An 18 g motor stands in a sleeve on a gearbox and has to be held down on its seat, also when a dropped parcel throws it outward at 50 times its weight, about 9 N. Taking the motor's axis and the tops of two 3.9 mm screw bosses as datum, the bosses stand 12.25 mm to either side and take 2 × 6 mm screws, which need 4 mm of thread; the sleeve between them is 17.6 mm wide and ends 10.3 mm up; the motor's back lies 23.8 mm up, give or take a few tenths, and has a central boss 10 mm across and 2.3 mm high. On one side, two solder terminals with plastic nibs leave a passage only 8.8 mm wide and must stay free, the motor may warm to 80 °C, and 200,000 sets are built each year.

A rigid bridge would be loose on a short motor and strained on a long one, so this holder has to spring. It is moulded in PA6: two 1.1 mm legs joined by a ring round the motor's 10 mm boss.

The ring's underside lies 0.3 mm above the back of a motor of nominal length. Two pads reach 1.2 mm below it, a quarter turn away from the legs, so tightening the screws bows the ring, by 0.9 mm on that motor. The estimated push is 22.5 N, against the 9 N of a drop; it will fade as the nylon relaxes, and has to be tested warm. A motor that is 0.3 mm short bows the ring by 0.6 mm and gets about 15 N. With the ring level with the nominal motor's back and pads 0.6 mm high, it would get only about 7.5 N, and a drop would lift it off its seat. One that is 0.3 mm long bows the ring by 1.2 mm and gets about 30 N, and has to be in the warm test too. Its back only just reaches the ring beside the legs, where the ring can't bow; if the ring lay 0.3 mm lower, this motor would strain the legs.

The strap is 7.8 mm wide at the foot and narrows to about 7 mm beside the terminals, which leaves 0.9 mm to the nib on either side. The legs stand 18 mm apart at the foot and lean in by 1°, which clears the sleeve and lets the moulding leave its core. The ears are 2.1 mm thick, with a shallow seat for each screw head that leaves 4.2 mm of thread in the boss.

The part in CadQuery (millimetres):

```python
"""Strap. z = 0 is the underside of the ears."""

import math

import cadquery as cq

LEAD_IN = 0.3
CLEAR_D = 2.3
CAN_L = 20
CAP_L = 5
MOTOR_L = CAN_L + CAP_L
TAIL_D = 10
SEAT_Z = 17.7
MOTOR_PLAY = 0.1
STRAP_PITCH = 24.5
STRAP_BOSS_TOP = 18.9
STRAP_SPAN, STRAP_W, STRAP_GAP, STRAP_T, STRAP_DRAFT = 31.6, 7.8, 18, 1.1, 1
RING_ROOM = 0.3  # over a nominal motor's back; a long motor only just reaches the ring
STRAP_RISE = SEAT_Z + MOTOR_L + RING_ROOM - STRAP_BOSS_TOP
EAR_T, RING_D, RING_T, RING_EDGE_R, SHOULDER_R, SHOULDER_INNER_R = 2.1, 14.6, 1.9, 1.6, 2.6, 0.8
EAR_ROOT_R, EAR_SEAT_D, EAR_SEAT_Z = 0.25, 3.8, 1.8  # each screw head lies in a shallow seat
PAD_Y, PAD_L, PAD_W, PAD_H = 6.3, 3, 1.2, 1.2  # high enough to bow the ring by 0.6 on a short motor

height = STRAP_RISE + RING_T
outside = STRAP_GAP / 2 + STRAP_T

# Legs and bridge
strap = (
    cq.Workplane("XY")
    .rect(2 * outside, STRAP_W)
    .extrude(height, taper=STRAP_DRAFT)
    .faces(">Z")
    .edges("|Y")
    .fillet(SHOULDER_R)
)

# Ears
ears = cq.Workplane("XY").slot2D(STRAP_SPAN, STRAP_W).extrude(EAR_T, taper=STRAP_DRAFT)
strap = strap.union(ears).edges("|Y").edges("<Z").fillet(EAR_ROOT_R)

gap_top = STRAP_GAP / 2 - STRAP_RISE * math.tan(math.radians(STRAP_DRAFT))
opening = (
    cq.Workplane("XZ")
    .polyline([(-STRAP_GAP / 2, 0), (STRAP_GAP / 2, 0), (gap_top, STRAP_RISE), (-gap_top, STRAP_RISE)])
    .close()
    .extrude(STRAP_W, both=True)
    .edges("|Y and >Z")
    .fillet(SHOULDER_INNER_R)
)
strap = strap.cut(opening)

# Ring round the motor's rear boss
under_ring = cq.Workplane("XY", origin=(0, 0, STRAP_RISE))
ring = under_ring.circle(RING_D / 2).extrude(RING_T).faces(">Z").edges().fillet(RING_EDGE_R)
tail_r = TAIL_D / 2 + MOTOR_PLAY
bore = under_ring.circle(tail_r).extrude(RING_T)
lead_in = under_ring.circle(tail_r + LEAD_IN).extrude(LEAD_IN, taper=45)
strap = strap.union(ring).cut(bore.union(lead_in))

# Pads that press on the end cap
pads = under_ring.pushPoints([(0, -PAD_Y), (0, PAD_Y)]).slot2D(PAD_L, PAD_W).extrude(-PAD_H)
strap = strap.union(pads)

screw_holes = cq.Workplane("XY").rarray(STRAP_PITCH, 1, 2, 1).circle(CLEAR_D / 2).extrude(EAR_T)
screw_seats = (
    cq.Workplane("XY", origin=(0, 0, EAR_SEAT_Z))
    .rarray(STRAP_PITCH, 1, 2, 1)
    .circle(EAR_SEAT_D / 2)
    .extrude(EAR_T - EAR_SEAT_Z)
)

result = strap.cut(screw_holes).cut(screw_seats)
```
